Closing the output end of a gearhead, this piece passes 284 N m to a robot arm through clamped faces and carries the input shaft's rear bearing. Zero is its face against a gear ring 84.99 mm across and 9.5 mm thick, which is ground to suit the cover's bore and must centre it within 0.01 mm of play; the 30 x 42 x 7 bearing lies from 0.5 to 7.5 with a shim of about 0.5 mm beyond it, and the arm has a 60 mm pilot bore. On a 77 mm circle, sixteen M4 screws pass at 22.5° steps, four M3 screws from 56.25° every 90° hold the cover, and 3 mm dowels stand 4.5 mm proud at 33.75° and 213.75°. On the gear ring's side, the fixed housing and the seal in its 94 mm opening end 10 mm from zero. Grease must stay inside, and 1,500 are made a year.

The bearing, the arm's pilot and the gear ring must share one axis, so the skirt bore and bearing seat are turned in a single chucking. The pilot faces the other way, behind the closed centre: it is turned in a second one, on an expanding arbor in the bearing seat and against the flat face. The stock is 6061-T6 bar: the clamped faces only squeeze it, and it saves weight.

The skirt is 85 mm inside and 9 mm long, just short of the gear ring's thickness, so the cover always lands on its flat face. At 90 mm outside its wall is 2.5 mm, and its end turns 1 mm clear of the fixed housing and seal.

The flange is 7.5 mm thick, but the bearing seat goes 8 mm deep, using the height of the 3 mm pilot above it. This shortens the unit. The centre stays closed by a 2 mm wall, and an O-ring groove inside the screw circle seals the joint. The M3 heads sink into counterbores, which leaves the arm a flat face.

The part in CadQuery (millimetres):

```python
"""Output cover."""

from math import radians, tan
import cadquery as cq

EDGE = 0.5  # chamfer on outer edges and lead-ins
BREAK = 0.3  # chamfer on thin walls
SLIP = 0.03  # play of a pilot in its H7 bore, taken off the shaft
DRILL_POINT = 140
CLEARANCE = {3: 3.4, 4: 4.5}
COUNTERBORE = {3: (6, 3.3), 4: (8, 4.4)}
OUTPUT_CIRCLE = 77
OUTPUT_SCREW = 4
OUTPUT_PILOT, OUTPUT_PILOT_H = 60, 3
OUTPUT_STEP = 360 / 16
KEEP_SCREW = 3
DOWEL_L = 20
DOWEL_SUNK = 6
DOWEL_SLIP_D = 3.2
REAR_BEARING = (30, 42, 7)
SHIM = (39, 41.6, 0.5)  # picked at assembly from 0.2 to 0.8 thick, for 0.1 of end play at most
SPLINE_ORING, SPLINE_GROOVE = (68, 1), (1.5, 0.8)
SPLINE_D = 85
SPLINE_W = 9.5
COVER_D, COVER_T = 90, 7.5
SKIRT_L, COVER_SEAT_DEPTH, COVER_END_T = 9, 8, 2
DOWEL_SOCKET_DEPTH = DOWEL_L - DOWEL_SUNK - SPLINE_W + EDGE


def blind_hole(size, length):
    """The room that a blind hole takes above z = 0, with its drill point."""
    tip = length + size / 2 / tan(radians(DRILL_POINT / 2))
    return (
        cq.Workplane("XZ")
        .polyline([(0, 0), (size / 2, 0), (size / 2, length), (0, tip)])
        .close()
        .revolve(360, (0, 0), (0, 1))
    )


def face_groove(oring, groove):
    """The room of an O-ring's groove, sunk from z = 0 up."""
    mean, (width, depth) = sum(oring), groove
    return cq.Workplane("XY").circle((mean + width) / 2).circle((mean - width) / 2).extrude(depth)


end, pilot = COVER_T + OUTPUT_PILOT_H, OUTPUT_PILOT - SLIP

# disc and pilot
cover = (
    cq.Workplane("XY")
    .circle(COVER_D / 2)
    .extrude(COVER_T)
    .faces(">Z")
    .edges()
    .chamfer(EDGE)
    .faces(">Z")
    .workplane()
    .circle(pilot / 2)
    .extrude(OUTPUT_PILOT_H)
    .faces(">Z")
    .edges()
    .chamfer(EDGE)
)

# bearing seat, with room for the shim's inside behind it
cover = (
    cover.cut(cq.Workplane("XY").circle(REAR_BEARING[1] / 2).extrude(COVER_SEAT_DEPTH))
    .cut(cq.Workplane("XY").circle(SHIM[0] / 2).extrude(end - COVER_END_T))
    .faces("<Z")
    .edges(cq.selectors.RadiusNthSelector(0))
    .chamfer(EDGE)
)

# skirt around the spline
skirt = (
    cq.Workplane("XY")
    .circle(COVER_D / 2)
    .circle(SPLINE_D / 2)
    .extrude(-SKIRT_L)
    .faces("<Z")
    .edges()
    .chamfer(BREAK)
)
cover = cover.union(skirt).cut(face_groove(SPLINE_ORING, SPLINE_GROOVE))

# output screws and cover screws
cover = (
    cover.copyWorkplane(cq.Workplane("XY", origin=(0, 0, COVER_T)))
    .polarArray(OUTPUT_CIRCLE / 2, 0, 360, 16)
    .hole(CLEARANCE[OUTPUT_SCREW])
    .copyWorkplane(cq.Workplane("XY", origin=(0, 0, COVER_T)))
    .polarArray(OUTPUT_CIRCLE / 2, 2.5 * OUTPUT_STEP, 360, 4)
    .cboreHole(CLEARANCE[KEEP_SCREW], *COUNTERBORE[KEEP_SCREW])
)

# dowel sockets
socket = blind_hole(DOWEL_SLIP_D, DOWEL_SOCKET_DEPTH).val()
sockets = (
    cq.Workplane("XY")
    .polarArray(OUTPUT_CIRCLE / 2, 1.5 * OUTPUT_STEP, 360, 2)
    .eachpoint(lambda loc: socket.moved(loc))
)
cover = cover.cut(sockets)

result = cover
```
